Toothed belts wander sideways, and this part keeps one on its pulley. Each cylinder has two pulleys, guarded at both sides, which makes 1,600 a year. From the pulley's axis, the belt's back runs at 34.7 mm radius and the nearest case wall stands at 40 mm. The pulley's side face has a hub 36 mm across, at least 1.5 mm high, and three M3 threads on a 46 mm circle, 120° apart. The belt is 30 mm wide on a 32 mm face and only brushes the part, at 600 rpm in a closed, dry case. On one side it must come off to let the belt on.

This is a flat ring with light contact, so it is laser-cut from 5052-H32 sheet and tumbled. Tumbling matters: the belt brushes the edge, and a burr would cut it.

The outside is 73 mm, which stands 1.8 mm above the belt's back and keeps 3.5 mm to the case wall. The 36.3 mm bore drops over the 36 mm hub, which centres the ring; the screws only hold it.

The sheet is 1.52 mm thick, level with the low hub. Three 3.4 mm holes on the 46 mm circle take M3 button screws, so the ring on the open side comes off without pulling the pulley. The ring is flat and symmetrical, so one piece fits all four places either way round. The teeth are 2 mm wider than the belt, which therefore touches one ring at a time and isn't pinched.

The model, in CadQuery:

```python
"""Pulley flange."""

import math
import cadquery as cq

CLEARANCE = {2.5: 2.9, 3: 3.4, 4: 4.5, 5: 5.5, 6: 6.6, 8: 9}
RIM_D, RIM_T, RIM_BORE = 73, 1.52, 36.3  # the pulleys' flanges
RIM_SCREW = 3
RIM_PCD = 46
RIM_ANGLES = (60, 180, 300)


def on_circle(pcd, angles):
    return [(pcd / 2 * math.cos(math.radians(a)), pcd / 2 * math.sin(math.radians(a))) for a in angles]


RIM_SCREWS = on_circle(RIM_PCD, RIM_ANGLES)

result = (
    cq.Workplane("XY")
    .circle(RIM_D / 2)
    .circle(RIM_BORE / 2)
    .pushPoints(RIM_SCREWS)
    .circle(CLEARANCE[RIM_SCREW] / 2)
    .extrude(RIM_T)
)
```
